- Connects a servomotor to the innermost of three nested shafts in a robot's forearm.
- Datum: the motor's flange face. The motor's shaft is 24 mm in diameter and ends 50 mm out. It has a key 8 mm wide that stands 3 mm proud.
- The driven shaft is 20 mm in diameter and starts 52 mm out, in line with the motor's. Its key is 6 mm wide, 18 mm long and 2.5 mm proud, centred 66 mm out.
- Torque 10 Nm, peaks of 25 Nm both ways, 3,000 rpm.
- The driven shaft must slide out lengthwise when the wrist is exchanged. The motor's side must never work loose.
- A pulley with a 40 mm bore turns round this part at another speed. Its bore narrows to 30 mm at 82 mm out, and this part must end short of that.
- One per robot, 400 a year.

The two ends need opposite fits, so one sleeve gets two bores. The motor's end is bored 0.04 mm under 24 mm and shrunk on over 40 mm of shaft, which leaves no play to fret under reversing torque. The other end is 30 mm long and 0.03 mm over 20 mm, so the driven shaft slides in and out by hand.

The outside is 38 mm, which leaves 1 mm to the pulley turning round it and 3.7 mm of steel over the motor's keyway. Both keyways are broached right through, so the driven shaft's lies opposite: on the same side its 6 mm key would rattle in the motor's 8 mm slot.

The smaller key is loaded most: 25 Nm at 10 mm radius is 2.5 kN, on 12 × 2.5 mm of flank, or 83 MPa. C45 carries that unhardened. The sleeve is turned and broached, and both bores are ground in line, because any offset would shake the shaft at 3,000 rpm.

The part in build123d (millimetres):

```python
"""Coupling. Shrunk on the A6 motor's keyed shaft, at the bench; the inner shaft slides in on a feather key.

z counts from the sleeve's motor end, which lies 10 mm out from the motor's flange face, and points away from the motor.
"""

import math
from collections import namedtuple
from build123d import *

FOREARM = 1200
CENTRE = (0, 0)
LEAD_IN = 0.5
SHRUNK = 0.04
Key = namedtuple("Key", "wide high long sunk way")  # sunk and way: the depths in the shaft and in the hub
KEYS = {20: Key(6, 6, 18, 3.5, 2.8), 24: Key(8, 7, 32, 4, 3.3), 30: Key(8, 5, 18, 3.1, 2), 45: Key(14, 6, 28, 4, 2.1)}  # DIN 6885 by shaft; the low form on tubes
PUSH_FIT = 0.03  # keyed hubs and floating bearing rings that slide on by hand
Motor = namedtuple("Motor", "name rating square pilot circle screw body cap knob shaft key sockets plug_way kg")
WRIST = Motor("Wrist motor", "3.1 kW 10 Nm, 25 Nm peak,", 155, 130, 165, 10, 150, 202, 10, 24, (8, 3), ((23, 176), (-23, 182)), "-Z", 13)
MOTOR_SHAFT = 50
ARM_REAR = -222
A4_SEAT = -377
CROSS = {"A5": -268, "A6": -192}  # cross shafts of the mitre gears
MITRE_FRONT = 22
TUBE_NOSE = 16  # the A5 tube holds its front needle bearing ahead of its gear and keyseat
SHAFTS = {"A6": (20, 0, -170, FOREARM - 144), "A5": (30, 21, -140, FOREARM + CROSS["A5"] - MITRE_FRONT + TUBE_NOSE),
          "A4": (45, 32, -100, FOREARM + A4_SEAT + 35)}  # outside, bore, rear and front end
COUPLING = (38, -212, -142)
AXES = {"X": ((0, 1, 0), (0, 0, 1), (1, 0, 0)), "Y": ((1, 0, 0), (0, 0, 1), (0, 1, 0)), "Z": ((1, 0, 0), (0, 1, 0), (0, 0, 1))}
Feature = namedtuple("Feature", "kind name side sizes")
FEATURES = []  # the machined features of the pieces built so far, for their programs


def note(kind, name, side, **sizes):
    FEATURES.append(Feature(kind, name, side, sizes))


def sign(side):
    return -1 if side[0] == "-" else 1


def way(side):
    return Vector(AXES[side[-1]][2]) * sign(side) if isinstance(side, str) else Vector(side).normalized()


def spot(side, at, level):
    """The point at (u, v) across an axis and at a level along it: (y, z) across X, (x, z) across Y, (x, y) across Z."""
    u, v, w = map(Vector, AXES[side[-1]])
    return u * at[0] + v * at[1] + w * level


def facing(side, at=CENTRE, level=0, turn=0):
    """A place whose z points to that side."""
    return Plane(spot(side, at, level), x_dir=spot(side, polar(1, turn), 0), z_dir=way(side)).location


def polar(radius, angle, about=CENTRE):
    return (about[0] + radius * math.cos(math.radians(angle)), about[1] + radius * math.sin(math.radians(angle)))


def oblong(size, about=CENTRE, radius=0):
    return [(about[0] + i * size[0] / 2, about[1] + j * size[1] / 2, radius) for i, j in ((-1, -1), (1, -1), (1, 1), (-1, 1))]


def rounded(corners):
    """For each corner (u, v) or (u, v, radius): where its arc starts, its middle, and where it ends."""
    points, arcs = [Vector(c[0], c[1]) for c in corners], []
    for k, corner in enumerate(corners):
        here, radius = points[k], corner[2] if len(corner) > 2 else 0
        back, on = (points[k - 1] - here).normalized(), (points[(k + 1) % len(points)] - here).normalized()
        half = math.radians(back.get_angle(on)) / 2
        reach = radius / math.tan(half)
        middle = here + (back + on).normalized() * (radius / math.sin(half) - radius) if radius else here
        arcs.append([(p.X, p.Y) for p in (here + back * reach, middle, here + on * reach)])
    return arcs


def sketch(corners, side="Z", level=0):
    """A face across an axis, through corners that may be rounded."""
    arcs, edges = [[spot(side, p, level) for p in arc] for arc in rounded(corners)], []
    for before, (start, middle, end) in zip(arcs[-1:] + arcs, arcs):
        if (start - before[2]).length > 1e-4:
            edges.append(Edge.make_line(before[2], start))
        if (end - start).length > 1e-4:
            edges.append(Edge.make_three_point_arc(start, middle, end))
    return Face(Wire(edges))


def prism(corners, side, start, end, mode=Mode.ADD):
    extrude(sketch(corners, side, start), abs(end - start), dir=way(side[-1]) * (end - start), mode=mode)


def spun(corners, side="Z", at=CENTRE, mode=Mode.ADD):
    """Revolves (radius, level) corners about an axis."""
    revolve(sketch(corners, "Y").moved(facing(side[-1], at)), Axis(spot(side, at, 0), way(side[-1])), mode=mode)


def steps(start, *lengths):
    """A stepped contour as (diameter, level) points, from its start and each step's (diameter, end)."""
    levels = [start, *(end for _, end in lengths)]
    return [(d, z) for (d, end), begin in zip(lengths, levels) for z in (begin, end)]


def turned(outside, inside=None, edge=LEAD_IN):
    """A turned body along z, with a lead-in on every square outer corner. inside: a bore's diameter, or its contour."""
    if not isinstance(inside, list):
        inside = steps(outside[0][1], (inside or 0, outside[-1][1]))
    loop, contours = [Vector(d / 2, z) for d, z in outside + inside[::-1]], ([], [])
    for k, here in enumerate(loop):
        back, on = loop[k - 1] - here, loop[(k + 1) % len(loop)] - here
        square = here.X > 0 and on.normalized().cross(back.normalized()).Z > 0.99 and min(back.length, on.length) > 1.9 * edge > 0
        corners = [here + back.normalized() * edge, here + on.normalized() * edge] if square else [here]
        contours[k >= len(outside)].extend((p.X, p.Y) for p in corners)
    note("turned", "contour", "Z", outside=contours[0], inside=contours[1][::-1])
    spun(contours[0] + contours[1])


def keyway(d, start, end, corner=0):
    note("keyway", "keyway", "Z", w=KEYS[d].wide, to=d / 2 + KEYS[d].way, start=start, end=end)
    prism(oblong((d / 2, KEYS[d].wide), (d / 4 + KEYS[d].way, 0), corner), "Z", start, end, Mode.SUBTRACT)


COUPLING_WAY = (SHAFTS["A6"][0] + 2 * KEYS[20].way, KEYS[20].wide)  # the inner shaft's keyway lies opposite the motor's

d, start, end = COUPLING
with BuildPart() as sleeve:
    turned(steps(0, (d, end - start)), steps(0, (WRIST.shaft - SHRUNK, ARM_REAR + MOTOR_SHAFT - start), (SHAFTS["A6"][0] + PUSH_FIT, end - start)))
    keyway(WRIST.shaft, 0, end - start)
    prism(oblong(COUPLING_WAY), "Z", 0, end - start, Mode.SUBTRACT)

result = sleeve.part
```
